The underside of a small servo for radio-controlled aircraft needs closing. Sizes are in mm from the servo's lowest face, z 0, with the origin at the body's centre.
- The case above has a rim of 20.5 x 8.6 at z 4.9, with 1.25 channels at (±9.15, ±3.2).
- Two 1.0 x 15 screws, heads 1.7 x 0.6, go up at (9.15, −3.2) and (−9.15, 3.2). They must reach z 16.1, and no head may stand below z 0.
- The motor, 6 in diameter at x −6.1, ends at z 1.65. Its tags hang to z 1.05 at y ±1.5. It must not drop.
- A circuit board, x −2.6 to 9.2 and 6.5 wide, has its underside at z 2.75, with chips in the middle. Keep it from dropping.
- Three 0.8 lead cores leave side by side at the +x end. A tongue from above, 2.8 wide, ends at z 1.8. The cores must not slip when tugged.
- See-through blue; 300,000 a year.

The screws set the outside shape. Their heads seat at z 1.15, so the floor is relieved at those two corners and each head ends 0.55 mm above the lowest face. A 15 mm screw then reaches z 16.15. Pegs of 1.1 mm stand in the other two channels.

Inside, nothing is fastened; parts are only kept from dropping. A rib 0.7 mm wide ends 0.05 mm under the motor and passes between its tags. Two side ribs and an end ledge lie 0.05 mm under the board's edges, clear of the chips.

The notch for the lead is 2.9 mm wide at its foot, with its floor at z 1.15. The tongue therefore leaves 0.65 mm for cores of 0.8 and pinches them. Its sides open at 3 degrees so that the mould's core can shut off there without a slide.

The piece is injection moulded in clear amorphous nylon (listed as PA6), with a floor of 0.85 mm, and walls of 0.75 mm with 1 degree of draft. The ribs, the ledge, the step behind the screw's relief and the pegs are drawn straight. They need 1 degree too before the mould is cut; over the 1.85 mm height of a board rib that takes 0.03 mm off each side at its top.

CAD program (CadQuery, mm):

```python
"""Bottom cover."""

import math
import cadquery as cq

LENGTH, WIDTH = 20.5, 8.6
BOTTOM_H = 4.9
MIDDLE_H = 8.35
DECK_Z = BOTTOM_H + MIDDLE_H  # top of the case above; the motor's height is counted from it
WALL = 0.75
FLOOR = 0.85
COVER_DRAFT = 0.5
BOTTOM_DRAFT = 1
EDGE_R = 0.2
POST_BLEND = 0.7
LEAD_IN = 0.15
POST_X = 9.15
POST_Y = 3.2
POST_R = 1.05
SCREWS = [(POST_X, -POST_Y), (-POST_X, POST_Y)]
PEGS = [(POST_X, POST_Y), (-POST_X, -POST_Y)]
CHANNEL_D = 1.25  # at the rim, z 4.9; the case's channels narrow upward from it, this cover's screw holes downward
CHANNEL_TOP_D = CHANNEL_D - 2 * MIDDLE_H * math.tan(math.radians(COVER_DRAFT))
BOTTOM_PEG_D = 1.1
PEG_L = 1.3
MESH_1_CENTRES = 2.95  # motor to gear 1
MESH_2_CENTRES = 4.15  # gear 1 to gear 2
MESH_5_CENTRES = 4.8  # gear 4 to the output
OUTPUT_X = 5.8
PIN_B_X = OUTPUT_X - MESH_5_CENTRES
PIN_A_X = PIN_B_X - MESH_2_CENTRES
MOTOR_X = PIN_A_X - MESH_1_CENTRES
SEAT_PLAY = 0.05
RUNNING_GAP = 0.2
MOTOR_D, MOTOR_L, MOTOR_Z = 6, 10, -1.6
FOOT_H, FOOT_EDGE_R, BOTTOM_CORNER_R, HEAD_ROOM, STEP_W = 1.15, 0.4, 0.6, 2.1, 0.55
BOARD_Z = 2.75
LEDGE_R, RIB_X, RIB_W, RIB_REACH = 3.1, 2.0, 0.7, 0.7
NOTCH_W = 2.9
NOTCH_DRAFT = 3
HEAD_D = 1.7


def level(z):
    return cq.Workplane("XY", origin=(0, 0, z))


def case_room(depth, angle, post_r=POST_R):
    """Cutter for the inside of a case piece, from its rim at z = 0, leaving the four corner posts."""
    outline = (
        cq.Sketch()
        .rect(LENGTH - 2 * WALL, WIDTH - 2 * WALL)
        .push(SCREWS + PEGS)
        .circle(post_r, mode="s")
        .clean()
        .reset()
        .vertices()
        .fillet(POST_BLEND)
        .reset()
    )
    return level(0).placeSketch(outline).extrude(depth, taper=angle).faces(">Z").edges().fillet(EDGE_R)


def lead_notch():
    """Cutter for the lead's way through the bottom cover's end wall."""
    height = BOTTOM_H - FOOT_H
    low = NOTCH_W / 2
    high = low + height * math.tan(math.radians(NOTCH_DRAFT))
    return (
        cq.Workplane("YZ")
        .workplane(offset=LENGTH / 2 - 3 * WALL)
        .polyline([(-low, FOOT_H), (low, FOOT_H), (high, BOTTOM_H), (-high, BOTTOM_H)])
        .close()
        .extrude(4 * WALL)
    )


corner, inset = (-LENGTH / 2, WIDTH / 2), (BOTTOM_H - FOOT_H) * math.tan(math.radians(BOTTOM_DRAFT))

# a step backs the relief; a ledge and two ribs lie close under the board, and a third under the motor
step = (
    level(0)
    .center(*corner)
    .rect(2 * (HEAD_ROOM + STEP_W), 2 * (HEAD_ROOM + STEP_W))
    .extrude(FOOT_H + WALL)
    .edges("|Z")
    .fillet(HEAD_ROOM - POST_R + STEP_W)
)
motor_room = (
    level(DECK_Z + MOTOR_Z - MOTOR_L - LEAD_IN)
    .center(MOTOR_X, 0)
    .circle(MOTOR_D / 2 + LEAD_IN)
    .extrude(WALL)  # room for the motor's rim
)
motor_rib = (
    level(0)
    .center(-LENGTH / 2, 0)
    .box(
        LENGTH / 2 + MOTOR_X + MOTOR_D / 2,
        RIB_W,
        DECK_Z + MOTOR_Z - MOTOR_L - SEAT_PLAY,
        centered=(False, True, False),
    )
)
ledge = (
    level(0)
    .center(OUTPUT_X, 0)
    .box(WIDTH, WIDTH, BOARD_Z - SEAT_PLAY, centered=(False, True, False))
    .cut(level(0).center(OUTPUT_X, 0).circle(LEDGE_R).extrude(BOARD_Z))
)
ribs = (
    level(0)
    .pushPoints([(RIB_X, -WIDTH / 2), (RIB_X, WIDTH / 2)])
    .rect(RIB_W, 2 * (WALL + RIB_REACH))
    .extrude(BOARD_Z - SEAT_PLAY)
)
room = (
    case_room(BOTTOM_H - FLOOR, BOTTOM_DRAFT)
    .rotate((0, 0, 0), (1, 0, 0), 180)
    .translate((0, 0, BOTTOM_H))
    .cut(step)
    .union(motor_room)
    .cut(motor_rib)
    .cut(ledge)
    .cut(ribs)
)

rim = cq.Sketch().rect(LENGTH, WIDTH).vertices().fillet(BOTTOM_CORNER_R).reset()
cover = level(BOTTOM_H).placeSketch(rim).extrude(FOOT_H - BOTTOM_H, taper=BOTTOM_DRAFT)

# the foot is rounded off at the output end and relieved for both screws' heads
end_x, side_y = inset - LENGTH / 2, WIDTH / 2 - inset
relief_x, relief_y = corner[0] + HEAD_ROOM, corner[1] - HEAD_ROOM
relief_r = HEAD_ROOM - POST_R
# from a square corner to the middle of its rounding, along x and y
corner_mid = BOTTOM_CORNER_R * (1 - math.sqrt(0.5))
relief_mid = relief_r * (1 - math.sqrt(0.5))
foot = (
    cq.Sketch()
    .arc((OUTPUT_X, -side_y), (OUTPUT_X + side_y, 0.0), (OUTPUT_X, side_y))
    .segment((relief_x + BOTTOM_CORNER_R, side_y))
    .arc((relief_x + corner_mid, side_y - corner_mid), (relief_x, side_y - BOTTOM_CORNER_R))
    .segment((relief_x, relief_y + relief_r))
    .arc((relief_x - relief_mid, relief_y + relief_mid), (relief_x - relief_r, relief_y))
    .segment((end_x + BOTTOM_CORNER_R, relief_y))
    .arc((end_x + corner_mid, relief_y - corner_mid), (end_x, relief_y - BOTTOM_CORNER_R))
    .segment((end_x, BOTTOM_CORNER_R - side_y))
    .arc((end_x + corner_mid, corner_mid - side_y), (end_x + BOTTOM_CORNER_R, -side_y))
    .close()
    .assemble()
    .push([SCREWS[0]])
    .circle(HEAD_D / 2 + RUNNING_GAP, mode="s")
    .reset()
    .vertices(
        cq.selectors.BoxSelector(
            (POST_X - HEAD_D, -POST_Y - HEAD_D, -1), (POST_X + HEAD_D, -POST_Y + HEAD_D, 1)
        )
    )
    .fillet(BOTTOM_CORNER_R)
    .reset()
)
cover = cover.union(
    level(FOOT_H)
    .placeSketch(foot)
    .extrude(-FOOT_H, taper=BOTTOM_DRAFT)
    .faces("<Z")
    .edges()
    .fillet(FOOT_EDGE_R)
)

cover = cover.cut(room).cut(lead_notch())
for x, y in SCREWS:
    cover = cover.cut(
        cq.Workplane(
            obj=cq.Solid.makeCone(
                CHANNEL_TOP_D / 2, CHANNEL_D / 2, BOTTOM_H - FOOT_H, pnt=cq.Vector(x, y, FOOT_H)
            )
        )
    )
pegs = (
    level(BOTTOM_H)
    .pushPoints(PEGS)
    .circle(BOTTOM_PEG_D / 2)
    .extrude(PEG_L)
    .faces(">Z")
    .edges()
    .chamfer(LEAD_IN)
)
cover = cover.union(pegs)

result = cover
```
